Design the top plate of a hand-sized robot. It carries the battery, the lifting handle and the switch panel, and it comes off for repairs.

Taking its centre as datum, with x forward:
- four pillars below at (±31.5, ±24.5), 8.5 mm across, with M3 threads that take up to 9 mm of screw
- handle, M3 screws at (±11, ±32)
- switch panel, M3 screws at (−31.5, ±10)
- a later sensor bracket, M3 screws at (38, ±10)
- a 40 × 23 mm adhesive pad for the 46 g battery, centred at (8, 0)

Switch leads go down near the rear pillars, as twisted pairs about 2.5 mm thick, and sensor leads may later go down near the front ones. The plate may be up to 100 mm across. Snatching the robot up puts 56 N, ten times its weight, through it, from handle to pillars. It is used indoors, away from the motors' heat. Yearly need: 20.

A flat disc does this job. It is printed flat in PETG, since it lies away from the motors' heat.

The pillar screws set the diameter. They stand 39.9 mm from the centre, and a 7 mm washer reaches 43.4 mm. With a 1 mm rounding on the top edge, an 89 mm disc stays flat out to 43.5 mm, so the washers just sit fully.

At 7 mm thick, an M3 × 16 screw with its washer enters a pillar by 8.5 mm. Lifting loads the plate little: a quarter of 56 N acting 21.8 mm from a pillar is about 305 N mm, or under 6 MPa on a solid strip 10 mm wide, less its 3.4 mm hole.

All screw holes are plain 3.4 mm through holes, and lie clear of the battery's pad. Four 7 mm holes at (±23, ±25) pass the leads beside the pillars; plug housings go on afterwards.

The model, in FreeCAD:

```python
"""Upper deck."""

import FreeCAD as App
import Part
from FreeCAD import Vector


def corners(x, y):
    """Front left, front right, rear left, rear right."""
    return [(x, y), (x, -y), (-x, y), (-x, -y)]


M3_CLEAR = 3.4
DECK_D, DECK_T, DECK_EDGE, BED_CHAMFER = 89, 7, 1, 0.5
PILLAR_X, PILLAR_Y = 31.5, 24.5
PILLARS = corners(PILLAR_X, PILLAR_Y)
LEAD_HOLES, LEAD_HOLE_D = corners(23, 25), 7
BRACKET_X, BRACKET_Y = 38, 10  # holes for a later sensor bracket, at the front only
HANDLE_SCREWS = corners(11, 32)
TAB_SCREWS = corners(31.5, 10)[2:]


def holes(points, diameter):
    return [Part.makeCylinder(diameter / 2, DECK_T + 2, Vector(x, y, -1)) for x, y in points]


deck = Part.makeCylinder(DECK_D / 2, DECK_T)
deck = deck.cut(holes(LEAD_HOLES, LEAD_HOLE_D))
deck = deck.makeFillet(DECK_EDGE, [e for e in deck.Edges if e.CenterOfMass.z > DECK_T - 0.01])
deck = deck.makeChamfer(BED_CHAMFER, [e for e in deck.Edges if e.CenterOfMass.z < 0.01])
screws = PILLARS + HANDLE_SCREWS + TAB_SCREWS + corners(BRACKET_X, BRACKET_Y)[:2]
deck = deck.cut(holes(screws, M3_CLEAR))

result = deck
Part.show(result)
```
